- Job: joins a servo horn to the turntable bearing of a desktop robot arm and keeps the two on one axis.
- Datum: the bearing's axis and lower end face; up is positive.
- Bearing: 70 mm bore, 10 mm high. The inner ring's face runs out to 75.4 mm diameter; nothing may touch the shield or outer ring beyond it.
- Around the space below the bearing is a fixed ring with an 86 mm bore.
- Horn: 20 mm diameter, 2.5 mm thick, top face at −1.6 mm, four M3 threads on a 14 mm circle. The servo case starts at −7 mm, its 12 mm boss at −6 mm.
- A disc on the bearing's upper face is drawn down by four M3 screws on a 64 mm circle, turned 45° from the horn's threads.
- Load: 1.96 N·m at stall. The servo's spline may carry torque only.
- Indoors, dry; 2,000 a year.

The horn and the bearing must share an axis, or the spline would carry side load. That makes this a turned piece, in 6061-T6. The pilot is turned first and then held in a collet while the horn's seat is cut, so both run true.

The pilot is 69.98 mm for the 70 mm bore and stands 3 mm into it. The seat is 20.04 mm for the 20 mm horn and 1.5 mm deep, in a 24 mm hub. Both fits are masked when the disc is anodised.

The flange is 75 mm across, just inside the inner ring's 75.4 mm edge, so it clamps that ring alone.

A 50 mm pocket leaves a 3 mm web over the horn. An M3 × 6 screw then uses all 2.5 mm of the horn's thread. At stall each of the four takes 1.96/(4 × 0.007) = 70 N. The clamping screws pass outside the pocket, through the full 5 mm.

CAD program (build123d, mm):

```python
"""Drive disc. The underside of its flange is z = 0."""

from math import cos, radians, sin
from build123d import *

SHEET = 2
CLEAR = {2: 2.2, 2.5: 2.7, 3: 3.3, 4: 4.4}
CHAMFER = 0.3
HORN_D = 20
HORN_R = 7
CENTRE_HOLE = 6.5
BEARING_BORE = 70
CLAMP_R = 32
DRIVE_D, PILOT_D, PILOT_H, POCKET_D, DRIVE_WEB, DRIVE_HUB, HORN_SEAT, SEAT_DEPTH = 75, BEARING_BORE - 0.02, 3, 50, 3, 24, HORN_D + 0.04, 1.5
SPLINE_FLOAT = 0.4  # the base horn has no centre screw and stands off the shaft's end, so the bearing alone sets its height
ON_FLOOR = (Align.CENTER, Align.CENTER, Align.MIN)
HANGING = (Align.CENTER, Align.CENTER, Align.MAX)


def polar(r, angle):
    return r * cos(radians(angle)), r * sin(radians(angle))


def diagonals(r):
    return [polar(r, 45 + 90 * k) for k in range(4)]


mouth, top = SPLINE_FLOAT - SEAT_DEPTH, SHEET + PILOT_H
with BuildPart() as disc:
    Cylinder(DRIVE_D / 2, SHEET, align=ON_FLOOR)
    Cylinder(PILOT_D / 2, top, align=ON_FLOOR)
    chamfer(disc.edges().sort_by(Axis.Z)[-1], CHAMFER)
    Cylinder(DRIVE_HUB / 2, -mouth, align=HANGING)
    with Locations((0, 0, SPLINE_FLOAT)):
        Cylinder(HORN_SEAT / 2, SEAT_DEPTH, align=HANGING, mode=Mode.SUBTRACT)
    chamfer(disc.edges().group_by(Axis.Z)[0].sort_by(SortBy.RADIUS)[0], CHAMFER)
    with Locations((0, 0, SPLINE_FLOAT + DRIVE_WEB)):
        Cylinder(POCKET_D / 2, PILOT_H, align=ON_FLOOR, mode=Mode.SUBTRACT)
    Hole(CENTRE_HOLE / 2)
    with Locations(*diagonals(HORN_R)):
        Hole(CLEAR[3] / 2)
    with PolarLocations(CLAMP_R, 4):
        Hole(CLEAR[3] / 2)

result = disc.part
```
